Up to three data cables of about 6 mm enter the underside of an outdoor charger through one round hole of 25.3 mm in a 3 mm plastic wall. Many sites use only one cable or none, yet the hole must keep out dust and splashes (IP54) from −25 to 40 °C in every case, and the fitter should need no more than a knife. Other cable fittings leave a radius of 20 mm free around the hole's axis on the outside. The plant will use 20,000 a year.

Unused cable holes have to be tight from the start, so each is moulded blind: a 1 mm skin closes it until the fitter slits it. The three holes are 5.5 mm wide, so the rubber stretches round a 6 mm cable. They sit on a 5.5 mm radius, which leaves 4 mm of rubber between them.

EPDM stands weather and stays elastic in frost. The groove is 3 mm long to match the wall and 25.9 mm across, 0.3 mm oversize on the radius, so it presses on the hole's edge. Outside, a 2 mm flange about 32 mm across covers the hole. Inside, a shoulder of 28.9 mm holds the grommet; it tapers to 24.9 mm so that it can be pushed in, and it is hollow so that it can fold.

It is compression moulded, with two side halves forming the groove.

CAD program (build123d, mm):

```python
"""Data grommet."""

from build123d import *

WALL = 3
ENTRY_D = 25.3
DOWN = (Align.CENTER, Align.CENTER, Align.MAX)


def turned(*profile, arc=360):
    """A solid of revolution about Z from (radius, z) corners; half a turn lies toward +X."""
    with BuildPart() as solid:
        with BuildSketch(Plane.YZ):
            Polygon(*profile, align=None)
        revolve(axis=Axis((0, 0, 0), (0, 0, -1)), revolution_arc=arc)
    return solid.part


cables = 3
d = 5.5
skin = 1

r = ENTRY_D / 2 + 0.3
with BuildPart() as made:
    add(turned((0, 2), (r + 2, 2), (r + 3, 0), (r, 0), (r, -WALL), (r + 1.5, -WALL), (r - 0.5, -WALL - 2.5), (r - 2.2, -WALL - 2.5), (r - 2.2, -1), (0, -1)))
    with Locations((0, 0, 2 - skin)), PolarLocations(5.5 if cables > 1 else 0, cables):
        Cylinder(d / 2, 3, align=DOWN, mode=Mode.SUBTRACT)

result = made.part
```
